- Carries the swing bracket that props up a hanging balcony table, in the middle of the table's wooden back frame.
- Datum: centre of the lower rail's upper face. That rail is 18 mm high; the upper rail is 35 mm high, with its underside 361 mm up. Both are 25 mm deep.
- Two hinge leaves, 65 x 2 mm, sit on a face 9 mm left of centre, at heights of 45 and 260 mm. Each has three 3.5 x 16 screws, 24 mm apart and 15 mm behind the frame's front.
- A notched block on the folded top passes round the post and leaves room to 11 mm right of centre.
- The folded top rests on the front face.
- The bracket hangs 276 N on the post, pulls the upper hinge forward with 316 N and pushes the lower one back as hard.
- The post must not drop if its glue weathers away.
- Outdoors; 10,000 a year.

The hinge forces bend the post front to back, and the weight tries to pull it out of the upper rail. The couple of 316 N over 215 mm is held by about 190 N at each rail. At the upper hinge, 101 mm below the rail, that makes 19 Nm.

An acacia strip 18 wide and 25 mm deep has 1,875 mm³, so it sees about 10 MPa. The 18 mm width puts the left face where the hinges need it and leaves 2 mm to the notch on the right.

The joints differ because the loads do. The lower tenon is 13 mm long, which suits the 18 mm rail. The upper one is 23 mm long and wider, 15.8 x 11.8 mm, and has a 2.5 mm cross hole 10 mm above its shoulder. A screw through the rail bites there and holds the post without glue. Both tenons are routed with rounded edges. The hinge pilots are 15 mm deep and stop 3 mm short of the far side.

The model, in OpenSCAD:

```openscad
/*
Centre post, lying along x: +x is up, +y right and +z back.

The origin is midway between the shoulders, 180.5 mm above the lower rail's upper face.
The constants count heights from the folded top's lower edge, 55 mm below that face,
and depths from the folded top's front, 33 mm ahead of the frame's.
*/

$fn = 96;

STOCK = 18;  // thickness of most strips
EDGE_R = 2;
POST_TENON = [13, 13, 12];
CENTRE_TENON = [23, 16, 12];  // at the centre post's head, where the bracket's load hangs
GLUE_GAP = 0.2;
TENON_R = 2.5;  // corners of tenon and mortise
KNUCKLE_D = 6;
HINGE_SCREW_OFF = 11.5;
HINGE_SCREW_PITCH = 24;
PILOT_D = 2.5;
PILOT_DEPTH = 15;
TOP_W = 410;
TOP_T = 30;
FRAME_T = 25;
FRAME_Z = 37;
FRAME_Y = TOP_T + KNUCKLE_D / 2;  // front face, over the pins of the top's own hinges
FRAME_MID = FRAME_Y + FRAME_T / 2;
POST_FOOT = FRAME_Z + STOCK;
POST_HEAD = TOP_W + KNUCKLE_D;
POST_L = POST_HEAD - POST_FOOT;
POST_Z = (POST_HEAD + POST_FOOT) / 2;
TENON_SCREW_UP = 10;  // a screw from behind locks the centre post's tenon in the upper rail
PIVOT_Y = 36.5;
PIVOT_ZS = [100, 315];  // the upper pin can be drawn out under the rail
PIVOT_SCREW_Y = PIVOT_Y + HINGE_SCREW_OFF;
PIVOT_SCREW_ZS = [for (z = PIVOT_ZS, i = [-1, 0, 1]) z + i * HINGE_SCREW_PITCH];
EPS = 0.01;

// A centred bar along x, its long edges rounded.
module bar(length, width, thickness, r) {
    rotate([90, 0, 90])
        linear_extrude(height = length, center = true)
            offset(r = r)
                square([width - 2 * r, thickness - 2 * r], center = true);
}

// A tenon at one end (-1, 1) of a strip whose shoulders lie `between` apart.
module tenon(size, between, end) {
    translate([end * (between + size[0] - EPS) / 2, 0, 0])
        bar(size[0] + EPS, size[1] - GLUE_GAP, size[2] - GLUE_GAP, TENON_R);
}

module post() {
    difference() {
        union() {
            bar(POST_L, STOCK, FRAME_T, EDGE_R);
            tenon(POST_TENON, POST_L, -1);
            tenon(CENTRE_TENON, POST_L, 1);
        }

        translate([POST_L / 2 + TENON_SCREW_UP, 0, 0])
            cylinder(d = PILOT_D, h = FRAME_T, center = true);

        for (z = PIVOT_SCREW_ZS)
            translate([z - POST_Z, -STOCK / 2 - EPS, PIVOT_SCREW_Y - FRAME_MID])
                rotate([-90, 0, 0])
                    cylinder(d = PILOT_D, h = PILOT_DEPTH + EPS);
    }
}

post();
```
